A cam plate is set by turning an M5 screw that runs in the plate. Something must hold the screw's head in place along its axis while the plate swings by up to 5 degrees either way, and the screw's direction with it.

- Base plate: a bore of 10 mm, 6 mm deep.
- The screw's axis runs 5.5 mm above the base plate and crosses the bore's axis in the middle setting; at 5 degrees it passes up to 2.6 mm beside it.
- The screw's head is a 10 mm disc, 1 mm thick. Its outer face lies 0.5 mm from the bore's axis, on the side toward the thread. Behind the disc a 45-degree cone narrows to the 5 mm shank.
- A hexagon key reaches the head from outside, along the screw's axis.
- It carries load only during setting; the cam plate is clamped in use.
- 600 a year, indoors.

The screw changes direction as the plate turns, so its holder is a round stud that turns freely in the bore. It is 9.96 mm in diameter and 7.8 mm long, of which 1.8 mm stand above the base plate. That is enough to catch the disc, and it stays below the key.

A groove across the top takes the disc. At the stud's top the disc and its cone measure 2.3 mm along the screw; the groove is 2.5 mm wide, so the play is 0.2 mm. It sits 1.7 mm off centre, where the disc lies. It is 1.4 mm deep, and its floor clears the disc by 0.1 mm. The screw's head then keeps the stud from climbing out, so it needs no fastening.

The stud is turned from stainless 303, grooved on the mill and passivated. A 0.5 mm chamfer leads it into the bore.

The model, in build123d:

```python
"""Anchor. Holds the rim of an adjusting screw, and turns in its hole as the cam plate is set."""

from build123d import *

SLIP = 0.04
ANCHOR_D = 10
ANCHOR_DEPTH = 6
ANCHOR_PROUD = 1.8
ANCHOR_GROOVE_W, ANCHOR_GROOVE_X, ANCHOR_GROOVE_DEPTH = 2.5, -1.7, 1.4
DOWN = (Align.CENTER, Align.CENTER, Align.MAX)

with BuildPart() as anchor:
    with Locations((0, 0, ANCHOR_PROUD)):
        Cylinder((ANCHOR_D - SLIP) / 2, ANCHOR_DEPTH + ANCHOR_PROUD, align=DOWN)
    chamfer(anchor.edges().sort_by(Axis.Z)[0], 0.5)
    with Locations((ANCHOR_GROOVE_X, 0, ANCHOR_PROUD)):
        Box(ANCHOR_GROOVE_W, ANCHOR_D, ANCHOR_GROOVE_DEPTH, align=DOWN, mode=Mode.SUBTRACT)

result = anchor.part
```
